- Guards the fan at the back of a router spindle and leads its air into the body. Datum: the body's rear face and the shaft axis; z rearwards, in mm.
- Body face: 68 wide, from 30 below to 30 above the axis. M4 threads at (±28, 20.5) and (±28, -23.5), 12 deep. Air channels open in this face beside the motor, from 20 below to 17 above the axis, and in the upper corners, from 24.2 to 28.2 above it; all reach out to 32.2 from the axis at the sides, and must stay clear.
- The machine's carriage lies flat at 30 below the axis; the cover must not touch it.
- Fan: 51 across, z 6.5 to 24.5, blade tips at radius 24.5, up to 12,000 rpm. It draws in 7 l/s near the axis.
- Other screw heads reach z 8.5 at (±19.5, ±23.5). They hold a bearing plate 5.5 thick on the body's face; its edge passes 4.5 from the centres of the upper M4 threads and 5.3 from the lower.
- No opening wider than 6. Room behind the face: 60.
- Must come off from behind for cleaning. 2,000 a year.

A hollow cap with a grille and four deep screw seats comes out of one mould in a single pull, so it is injection moulded in PA6-GF30. The outer walls are 2 mm, with 1 degree of draft.

The cap is 31 mm long, with a back bowed to a 100 mm radius that stays 1.4 mm clear of the blade tips. It is 59.2 mm high, which leaves 0.4 mm to the carriage.

The inlet is two rings of slots, 4 mm wide, at radii of 7 to 11 and 13 to 17 mm, crossed by four spokes. They give about 475 mm² and lie well within the blade tips, so air enters the inner part of the fan and is not blown back out.

The screws sit in wells 7.6 mm wide, on floors 15 mm behind the body, which keeps them short. Their bosses run into the side walls and lower corners, away from the fan.

The cap as drawn does not leave the air channels clear. At the body's face its walls lap 0.6 mm over the top of the corner channels and 0.2 mm over the outer side of all four, and the 8 mm bosses lap up to 0.5 mm over their ends. That shuts over a fifth of each corner channel and about 7% of each one beside the motor. The bosses must be 7 mm wide at the foot, which puts their edges at 17 and 24 above the axis and 20 below, and the mouth's inner edge must be bevelled by 1 mm, which leaves a rim of 1 mm.

The part in CadQuery (millimetres):

```python
"""Fan cover."""

import math
import cadquery as cq

BODY_W = 68
BODY_H = 60
PORTS = [(-28, 20.5), (28, 20.5), (28, -23.5), (-28, -23.5)]  # M4 for the cover
CLEAR = {3: 3.4, 4: 4.5}
COVER_L, COVER_DOME, COVER_R, COVER_WALL, DRAFT = 31, 100, 2, 2, 1
COVER_H = BODY_H - 0.8  # clear of the carriage
BOSS_D, WELL_D, WELL_AT = 8, 7.6, 15
GRILLE, GRILLE_W, SPOKE = (9, 15), 4, 4  # the inlet stays well within the blades' tips


def cover_form(wall):
    """The cover's outside, or what lies a wall within it."""
    outline = (
        cq.Sketch()
        .rect(BODY_W - 2 * wall, COVER_H - 2 * wall)
        .vertices()
        .fillet(COVER_R)
        .reset()
    )
    dome = cq.Workplane("XZ", origin=(0, 0, COVER_L - COVER_DOME)).sphere(COVER_DOME - wall)
    return (
        cq.Workplane("XY")
        .placeSketch(outline)
        .extrude(COVER_L + 1, taper=DRAFT)
        .intersect(dome)
        .faces(">Z")
        .edges()
        .fillet(1)
    )


def cover_room():
    room = cover_form(COVER_WALL)
    for start, d in (0, BOSS_D), (WELL_AT - 3, WELL_D + 3):  # screw bosses, run into the side walls and the lower corners
        upper = (
            cq.Workplane("XY", origin=(0, 0, start))
            .pushPoints([(x + math.copysign(d / 2, x), y) for x, y in PORTS if y > 0])
            .slot2D(2 * d, d)
            .extrude(COVER_L, taper=-DRAFT)
        )
        corners = (
            cq.Sketch()
            .push([(x + math.copysign(d / 2, x), y - d / 2) for x, y in PORTS if y < 0])
            .rect(2 * d, 2 * d)
            .reset()
            .vertices()
            .fillet(d / 2)
            .reset()
        )
        lower = (
            cq.Workplane("XY", origin=(0, 0, start))
            .placeSketch(corners)
            .extrude(COVER_L, taper=-DRAFT)
        )
        room = room.cut(upper).cut(lower)
    return room


cover = cover_form(0).cut(cover_room())

wells = (
    cq.Workplane("XY", origin=(0, 0, WELL_AT))
    .pushPoints(PORTS)
    .circle(WELL_D / 2)
    .extrude(COVER_L, taper=-DRAFT)
)
cone = cq.Solid.makeCone(CLEAR[4] / 2, CLEAR[4] / 2 + 0.15, WELL_AT)
holes = cq.Workplane("XY").pushPoints(PORTS).eachpoint(lambda loc: cone.moved(loc))
cover = cover.cut(wells).cut(holes)

# air inlet
inlet = cq.Workplane("XY", origin=(0, 0, WELL_AT))
for r in GRILLE:
    inlet = inlet.union(
        cq.Workplane("XY", origin=(0, 0, WELL_AT))
        .circle(r + GRILLE_W / 2)
        .circle(r - GRILLE_W / 2)
        .extrude(COVER_L)
    )
for angle in (45, 135):
    inlet = inlet.cut(
        cq.Workplane("XY")
        .box(BODY_W, SPOKE, 4 * COVER_L)
        .rotate((0, 0, 0), (0, 0, 1), angle)
    )
cover = cover.cut(inlet)

result = cover
```
